- Connects the earth of a motor cable to the motor's aluminium frame. It must touch before the three phase contacts and part after them.
- Datum: the top of a serrated washer, 0.35 mm thick, that lies on the frame.
- Below: an M2 tapped hole with 4 mm of thread, 4.6 mm deep from the frame's surface.
- Above: a plastic socket with a round pocket, 4.3 mm across and 1.45 mm high over the datum, then a 1.2 mm hole. The socket's outer face is 2.45 mm above the datum.
- The plug takes a 1.0 mm pin. Phase pins end 3.7 mm above the socket's face; the shroud round them ends at 5 mm.
- Conducting section at least 0.75 mm².
- It goes in with a power driver before the socket does. 100,000 a year.

A stud that clamps the washer gives a metal path into the frame with no lead or solder. I cold-head it from brass C260 wire, roll the thread and gild it. Heading wastes almost no brass.

The pin is 1.0 mm thick, 0.785 mm² in section. Its tip is 7.15 mm above the washer, which is 4.7 mm above the socket's face. So it leads the phase pins by 1.0 mm and stays 0.3 mm below the shroud's rim.

A hexagon of 3.2 mm across flats takes the driver. It measures 3.7 mm over its corners and is 1.3 mm high, so it clears the pocket by 0.3 mm all round and 0.15 mm above. The M2 shank is 3.6 mm long; 3.25 mm of that enters the frame, short of the end of the thread. The thread stops 0.4 mm under the hexagon, which can then seat flat.

The part in CadQuery (millimetres):

```python
"""Earth contact. A stud that screws into the frame; its hexagon bears on z = 0."""

import math

import cadquery as cq

EARTH_WASHER = (2.2, 4, 0.35)
PITCH = {2: 0.4, 2.5: 0.45, 3: 0.5}  # ISO metric coarse
WELL_DEPTH = 2.6
POWER_WIRE = 1
EARTH_NOSE = 4.7
EARTH_HEX = (3.2, 1.3)
EARTH_SHANK = 3.6
EARTH_SEAT = (5, 0.2)
EARTH_LEVEL = -WELL_DEPTH - EARTH_SEAT[1]


def section(*points):
    """Half of a turned section, from (radius, z) points."""
    return cq.Workplane("XZ").polyline(points).close()


EARTH_BLANK = 2 - 0.65 * PITCH[2]
EARTH_TIP = EARTH_NOSE - EARTH_LEVEL - EARTH_WASHER[2]

r, neck, c, run_out = POWER_WIRE / 2, EARTH_BLANK / 2, POWER_WIRE / 5, PITCH[2]
stud = section(
    (0, -EARTH_SHANK), (1 - c, -EARTH_SHANK), (1, c - EARTH_SHANK), (1, -run_out), (neck, -run_out), (neck, 0),
    (r, 0), (r, EARTH_TIP - c), (r - c, EARTH_TIP), (0, EARTH_TIP),
).revolve(360, (0, 0, 0), (0, 1, 0))
hexagon = cq.Workplane("XY").polygon(6, EARTH_HEX[0] / math.cos(math.pi / 6)).extrude(EARTH_HEX[1])

result = stud.union(hexagon)
```
